In a drone's stabilised camera mount, this part turns with the roll motor and carries the tilting camera. The datum is the roll axis at the motor's front face; x is right as seen from ahead, and distances ahead are positive, in mm. The roll motor is 35 across, with four M2 screws on a 22 circle. The tilt axis crosses 42 ahead. On it sit a camera 56 wide that sweeps a 32 radius toward the yoke, a tilt motor 28 across whose base lies at x = -38 with four M2 screws on a 17 circle, and a 9 x 4 ball bearing starting at x = 30. Two lugs on the camera's right side, 4 across at a radius of 17 from the tilt axis, reach x = 33 and stop the tilt against the right arm's edges, which must lie 10 above and below that axis. Six 1 mm leads come through the roll motor's hollow shaft; four go on through the tilt motor's. Roll must stop at 155 degrees each way against a fixed tooth on the left, 30 degrees wide, between radii 19.5 and 23.2, that ends 2 behind the datum. Motor torque peaks at 0.1 N·m. Build 60 a year.

Loads are small, but the part needs two arms, a stop and ways for leads in several directions. Sintered PA12 gives all that in one light piece without a tool.

A back plate 62 x 40 x 3.5 mm bolts to the roll motor and leaves 6.5 mm to the camera's sweep. The arms are 20 mm high. The left one is 3 mm thick, with a 34 mm round pad for the tilt motor. The right one is 6 mm thick to house the bearing, whose seat is reamed to 9.04 mm, as sintered bores come out small.

The stop is a peg on the back, 20 degrees wide, from radius 17.7 to 21.7, so it passes outside the motor and overlaps the tooth by 2.2 mm. With the 30 degree tooth that leaves 310 degrees, 155 each way. The peg is 6 mm long and meets the tooth over 4 mm; 0.1 N·m is only about 5 N there.

All six leads pass a 7 mm hole in the back plate, and the camera's four go on through a slot and a groove in the left arm.

The model, in CadQuery:

```python
"""Yoke. x runs right as seen from ahead, y aft and z up; the datum, the roll motor's front face, lies at y = -9."""

import math
import cadquery as cq

DAMPER = (8, 8)
ROLL_MOTOR, TILT_MOTOR = (35, 17, 22), (28, 10, 17)  # diameter, length, circle of 4 x M2
YOKE_BACK, YOKE_ARM, TILT_Y = (62, 40, 3.5), (20, 3), -51
CAMERA = (56, 44, 40)
TILT_BEARING = (4, 9, 4)  # 684
ROLL_PEG = (17.7, 21.7, 20)
CLEAR = {2: 2.4, 2.5: 2.9, 3: 3.4, 4: 4.5, 5: 5.5}


def block(x0, x1, y0, y1, z0, z1):
    return cq.Workplane("XY", origin=(x0, y0, z0)).box(x1 - x0, y1 - y0, z1 - z0, centered=False)


def across(x, y, z, way):
    """A workplane whose z runs right (way = 1) or left (way = -1) and whose x runs aft."""
    return cq.Workplane(cq.Plane((x, y, z), (0, 1, 0), (way, 0, 0)))


def ahead(y):
    """A workplane whose z points forward, its y up."""
    return cq.Workplane("XZ", origin=(0, y, 0))


YOKE_Y = DAMPER[1] - ROLL_MOTOR[1]
LEFT_ARM_X = -CAMERA[0] / 2 - TILT_MOTOR[1]
RIGHT_ARM_X = CAMERA[0] / 2 + 2
YOKE_RIGHT, BEARING_SEAT = RIGHT_ARM_X + TILT_BEARING[2] + 2, TILT_BEARING[1] + 0.04


def sector(plane, inner, outer, angle):
    """Part of a ring round the roll axis."""
    c, s = math.cos(math.radians(angle / 2)), math.sin(math.radians(angle / 2))
    return (
        plane.moveTo(inner * c, -inner * s)
        .lineTo(outer * c, -outer * s)
        .threePointArc((outer, 0), (outer * c, outer * s))
        .lineTo(inner * c, inner * s)
        .threePointArc((inner, 0), (inner * c, -inner * s))
        .close()
    )


high, thick = YOKE_ARM
left, right, back = LEFT_ARM_X - thick, YOKE_RIGHT, YOKE_Y - YOKE_BACK[2]

arms = (
    cq.Workplane("XY", origin=(0, 0, -high / 2))
    .polyline([
        (left, YOKE_Y), (left, TILT_Y), (LEFT_ARM_X, TILT_Y), (LEFT_ARM_X, back), (RIGHT_ARM_X, back),
        (RIGHT_ARM_X, TILT_Y - 8), (right, TILT_Y - 8), (right, YOKE_Y),
    ])
    .close()
    .extrude(high)
    .edges("|Z and >Y")
    .fillet(7)
    .edges(cq.selectors.BoxSelector((left, back - 1, -1), (right, back + 1, 1)))
    .fillet(4)
)
plate = ahead(YOKE_Y).rect(*YOKE_BACK[:2]).extrude(YOKE_BACK[2]).edges("|Y").fillet(10)
peg = sector(ahead(YOKE_Y), *ROLL_PEG).extrude(-6)
tilt_mount = across(LEFT_ARM_X, TILT_Y, 0, -1).circle(TILT_MOTOR[0] / 2 + 3).extrude(thick)

yoke = arms.union(plate).union(peg).union(tilt_mount)

yoke = (
    yoke.copyWorkplane(ahead(back))
    .pushPoints([(0, 0)])
    .hole(2 * 3.5, YOKE_BACK[2])
    .copyWorkplane(ahead(back))
    .polarArray(ROLL_MOTOR[2] / 2, 45, 360, 4)
    .cboreHole(CLEAR[2], 2 * 2.2, 1, YOKE_BACK[2])
)
yoke = (
    yoke.copyWorkplane(across(left, TILT_Y, 0, -1))
    .pushPoints([(0, 0)])
    .hole(2 * 3, thick)
    .copyWorkplane(across(left, TILT_Y, 0, -1))
    .polarArray(TILT_MOTOR[2] / 2, 45, 360, 4)
    .cboreHole(CLEAR[2], 2 * 2.2, 1, thick)
)

# The camera's four leads pass through the arm, and along a groove to the hollow shaft
yoke = yoke.cut(block(left, LEFT_ARM_X + 4, back - 11, back - 1.5, -2.5, 2.5))
yoke = yoke.cut(block(left, left + 1.8, TILT_Y, back - 5, -2.5, 2.5))

result = (
    yoke.copyWorkplane(across(YOKE_RIGHT, TILT_Y, 0, 1))
    .pushPoints([(0, 0)])
    .cskHole(BEARING_SEAT, BEARING_SEAT + 2 * 0.4, 90, YOKE_RIGHT - RIGHT_ARM_X)
)
```
